This is the top plate of a robot's left rocker, which swings on a cross pivot. Sizes are from the pivot axis, and sideways from the robot's middle.

Welded under it, with top edges 20 mm above the axis: two 8 mm ears, 52 mm long, centred on the pivot, outer faces at 175.4 and 244.1 mm; and an 8 mm cheek at 194 to 202 mm, ending 54 mm behind the pivot.

Bolted under it at the same height: a castor, swivel 100 mm behind and 203 mm out. Its plate is 104 x 80 mm with four M8 on 80 x 60, turned 20 degrees clockwise from above.

The deck is 38 mm above the axis, with a 2 mm rubber stop over the castor, met at 4 degrees. Two lugs of the frame hang from it outside the ears, inner faces at 174 and 245.5 mm, and reach up to 42 mm ahead of and behind the pivot. The castor wheel pushes up with 1,600 N, 138 mm behind the pivot.

The right rocker uses the outline turned over; there a 94 mm scanner hood stands 179 mm behind and 233 mm out. 400 a year.

Behind the cheek's end the plate carries the castor alone: 1,600 N x 84 mm = 134 N m. A neck as wide as the ears' outer faces, 68.7 mm, in 12 mm plate sees 82 MPa. I use S355, which leaves reserve at the weld toes. Laser cutting gives the outline.

The neck runs from 36 mm ahead of the pivot into a 104 x 80 mm seat, turned with the castor, and 30 mm radii blend the two. An arc of 51 mm radius hollows the seat's rear edge. On the right it passes the scanner hood with 4 mm to spare, so one outline serves both sides.

A full 12 mm seat would meet the rubber stop on an edge. From 58.5 mm behind the pivot I mill the top down at 4 degrees, so that it lands flat. The castor's M8 threads are tapped straight into the plate; the shortest keeps 6.2 mm.

The model, in FreeCAD:

```python
"""Left carrier. x is to the robot's right and y forward, both from its middle, and z is up from the floor; the pivot axis lies at y = -210, z = 125."""

import math
import FreeCAD as App
import Part
from FreeCAD import Vector

WIDTH = 580
AXLE_Y = -40
CASTOR_X, CASTOR_REAR = 203, AXLE_Y - 270
CASTOR_H = 145
CASTOR_PLATE, CASTOR_HOLES = (104, 80, 3), (80, 60)  # standard castor plate, four M8
CASTOR_SKEW = 20  # the plates are turned to clear the scanners
SCANNER_AT = (233, -389)
HOOD_D = 94
PLATE_T = 8
PAD, PAD_R = CASTOR_PLATE[:2], 10
FLANGE_X, CARRIER_T = 194, 12
PIVOT_Y = AXLE_Y - 170
PIVOT_L = 80
SWING = (-6.5, 4)  # with the castors reversed, a 20 mm sill takes -5.5 degrees under the drive wheels and 3.4 under the rear castors
DAMPER_PIN = (10, 20)
LUG_GAP = 1.4
INNER_LUG = FLANGE_X - DAMPER_PIN[1]  # inner faces of the lugs, which are welded in line on a jig pin
OUTER_LUG = INNER_LUG + PIVOT_L - PLATE_T - 0.5
EARS = ((OUTER_LUG - LUG_GAP, 1), (INNER_LUG + LUG_GAP, -1))  # outer faces of a rocker's ears, and the way each looks
CARRIER_TOP, CARRIER_FRONT, CARRIER_BLEND = CASTOR_H + CARRIER_T, PIVOT_Y + 36, 30
TAPER_Y = PIVOT_Y - 58.5  # behind this the castor's seat is thinned, so that it lies flat on its buffer at the end of the swing
X, Z = Vector(1, 0, 0), Vector(0, 0, 1)


def tan(degrees):
    return math.tan(math.radians(degrees))


def grid(dx, dy):
    return [(i * dx / 2, j * dy / 2) for j in (-1, 1) for i in (-1, 1)]


def upright_edges(shape):
    return [e for e in shape.Edges if e.BoundBox.ZLength > 1]


def seat_thickness(y):
    return CARRIER_T - max(0, TAPER_Y - y) * tan(SWING[1])


def make_right_carrier():
    """The rocker's top plate: a neck over both ears and the cheek, in line with the castor, blends into the castor's seat."""
    (outer, _), (inner, _), rear = *EARS, CASTOR_REAR - PAD[1]
    neck = Part.makeBox(outer - inner, CARRIER_FRONT - CASTOR_REAR, CARRIER_T, Vector(inner, CASTOR_REAR, CASTOR_H))
    neck = neck.makeFillet(PAD_R, [e for e in upright_edges(neck) if e.CenterOfMass.y > PIVOT_Y])

    at_castor = App.Placement(Vector(CASTOR_X, CASTOR_REAR, CASTOR_H), App.Rotation(Z, CASTOR_SKEW))
    seat = Part.makeBox(PAD[0], PAD[1], CARRIER_T, Vector(-PAD[0] / 2, -PAD[1] / 2, 0))
    seat = seat.makeFillet(PAD_R, upright_edges(seat)).transformed(at_castor.toMatrix())

    carrier = neck.fuse(seat).removeSplitter()
    carrier = carrier.makeFillet(CARRIER_BLEND, [
        e for e in upright_edges(carrier)
        if e.CenterOfMass.y < PIVOT_Y and min(abs(e.CenterOfMass.x - inner), abs(e.CenterOfMass.x - outer)) < 0.01])

    # hollowed to pass the scanner's hood
    hollow = Part.makeCylinder(HOOD_D / 2 + 4, CARRIER_T, Vector(*SCANNER_AT, CASTOR_H))
    taper = Part.Face(Part.makePolygon([
        Vector(0, TAPER_Y, CARRIER_TOP),
        Vector(0, rear, CARRIER_TOP),
        Vector(0, rear, CASTOR_H + seat_thickness(rear)),
        Vector(0, TAPER_Y, CARRIER_TOP),
    ])).extrude(X * (WIDTH / 2))
    bolts = [Part.makeCylinder(8 / 2, CARRIER_T, at_castor.multVec(Vector(x, y, 0))) for x, y in grid(*CASTOR_HOLES)]
    for tool in [hollow, taper] + bolts:
        carrier = carrier.cut(tool)
    return carrier.removeSplitter()


right = make_right_carrier()
result = right.mirror(Vector(0, 0, 0), X)
Part.show(result)
```
